This block joins a thin, curved seat to the flat plate of a catapult trolley. Where it stands, the plate is a crossbar 104 mm wide and 32 mm long in the direction of travel, with two 4.5 mm holes 32 mm to each side of the middle; the seat's underside is 14.5 mm above the plate at the middle and 19 mm at 84 mm to each side, rises about 4° toward the rear, and needs support out to at least 75 mm each way. It bears up to 50 N downward from the aircraft and 200 N forward when the trolley is braked, outdoors, and 100 are made a year.

The top must follow a surface that curves in two directions while the foot is flat. Powder printing in PA12 gives that shape directly, and 100 a year don't pay for a mould.

The foot is 92 mm wide, inside the plate's 104 mm. From there the sides flare to 168 mm, so the seat is held well out toward its edges. The block is 18 mm long, which fits the 32 mm crossbar. Its top is printed 0.16 mm clear of the seat to leave room for glue, since screws through the seat would stand in the aircraft's way.

Two holes of 5 mm, 8 mm deep, take M4 threaded inserts over the plate's holes, so screws come up from below. A relief 44 mm wide and about 8 mm high under the middle leaves two feet, each right at a screw.

The model, in CadQuery:

```python
"""Front saddle, built in the aircraft's frame: x to the right, y forward, z up from the aircraft's chord plane.

The top of the trolley plate lies at z = -51, and the middle of the block at y = 305.
"""

import math
import cadquery as cq

CRAFT_HEIGHT = 64  # the aircraft's chord plane over the rail
SIDES = (1, -1)  # right, left
BELLY_SKIN = 0.77
BOND = 0.08
NOSE_LEAN = 0.02  # draft at the leading edge
BODY_ROWS = [(0, 670, 10, 75, 41), (25, 659, 10, 72, 40), (50, 633, 11, 63, 37), (75, 602, 13, 53, 34), (100, 568, 17, 46, 30), (150, 510, 28, 35, 24), (200, 469, 36, 28, 21), (225, 454, 38, 26, 20), (250, 440, 39, 24, 19)]
TROLLEY_Z = 7
TROLLEY_T = 6
SEAT_T = 1.83
SADDLE_Y, SADDLE_LONG, SADDLE_HALF, SADDLE_SCREW_X = (195, 305), 18, (46, 84), 32

TROLLEY_TOP = TROLLEY_Z + TROLLEY_T


def grown(limits, by):
    return limits[0] - by, limits[1] + by


def blend(rows, x):
    """The row at station x, on curves that pass through the rows and never overshoot them."""
    rates = [[(v - u) / (b[0] - a[0]) for u, v in zip(a, b)] for a, b in zip(rows, rows[1:])]
    slopes = [rates[0], *([2 * p * q / (p + q) if p * q > 0 else 0 for p, q in zip(a, b)] for a, b in zip(rates, rates[1:])), rates[-1]]
    k = min(max(sum(row[0] <= x for row in rows), 1), len(rows) - 1) - 1
    h = rows[k + 1][0] - rows[k][0]
    t = (x - rows[k][0]) / h
    return [(1 + 2 * t) * (1 - t) ** 2 * a + t * (1 - t) ** 2 * h * p + t * t * (3 - 2 * t) * b + t * t * (t - 1) * h * q for a, b, p, q in zip(rows[k], rows[k + 1], slopes[k], slopes[k + 1])][1:]


def foil(row, u):
    """A point (y, z) on the lower side of a four-digit wing section; u runs from 0 at the nose to 1 at the tail."""
    nose, tail, _, down = row
    fullness = 2.969 * u - 1.26 * u**2 - 3.516 * u**4 + 2.843 * u**6 - 1.036 * u**8
    return nose - (nose - tail) * (u * u + NOSE_LEAN * u) / (1 + NOSE_LEAN), -down * fullness


def body_row(x):
    return blend([(-BODY_ROWS[1][0], *BODY_ROWS[1][1:]), *BODY_ROWS], abs(x))


def body_point(x, u):
    return cq.Vector(x, *foil(body_row(x), u))


def normal(x, u):
    along = body_point(x, u + 0.001) - body_point(x, u - 0.001)
    across = body_point(x + 0.5, u) - body_point(x - 0.5, u)
    return across.cross(along).normalized()


def share(x, y):
    nose, tail = body_row(x)[:2]
    return math.sqrt(NOSE_LEAN**2 / 4 + max(nose - y, 0) / (nose - tail) * (1 + NOSE_LEAN)) - NOSE_LEAN / 2


def height(x, y, out=0):
    """The level of the belly skin's inside over (x, y), or of a face that lies further out."""
    u = share(x, y)
    return body_point(x, u).z + out / normal(x, u).z


def layer(xs, ys, out):
    """All that lies inward of an offset from the belly skin's inside."""
    def section(x):
        levels = [ys[0] + (ys[1] - ys[0]) * k / 10 for k in range(11)]
        points = [cq.Vector(x, y, height(x, y, out)) for y in levels]
        back, front = cq.Vector(x, ys[0], 100), cq.Vector(x, ys[1], 100)
        return cq.Wire.assembleEdges([
            cq.Edge.makeSpline(points, parameters=list(range(11))),
            cq.Edge.makeLine(points[-1], front),
            cq.Edge.makeLine(front, back),
            cq.Edge.makeLine(back, points[0]),
        ])

    count = math.ceil((xs[1] - xs[0]) / 16)
    stations = [xs[0] + (xs[1] - xs[0]) * k / count for k in range(count + 1)]
    return cq.Workplane(obj=cq.Solid.makeLoft([section(x) for x in stations]))


SEAT_OUT = BELLY_SKIN + 0.03  # the seat's face, from the belly's inside
y = SADDLE_Y[1]

base, (foot, top), ys = TROLLEY_TOP - CRAFT_HEIGHT, SADDLE_HALF, grown((y, y), SADDLE_LONG / 2)
level = height(top, y) - 7

block = (
    cq.Workplane("XZ", origin=(0, y, 0))
    .polyline([(-foot, base), (foot, base), (top, level), (top, 0), (-top, 0), (-top, level)])
    .close()
    .extrude(SADDLE_LONG / 2, both=True)
)
tunnel = (
    cq.Workplane("XY", origin=(0, y, base - 10))
    .box(44, SADDLE_LONG, height(0, y) - 9 - (base - 10), centered=(True, True, False))
    .edges("|Y and >Z")
    .fillet(5)
)
screws = (
    cq.Workplane("XY", origin=(0, y, base))
    .pushPoints([(side * SADDLE_SCREW_X, 0) for side in SIDES])
    .circle(5 / 2)
    .extrude(8)
)
belly = layer(grown((0, 0), top + 6), grown(ys, 4), SEAT_OUT + SEAT_T + 2 * BOND)

result = block.cut(tunnel).cut(belly).cut(screws)
```
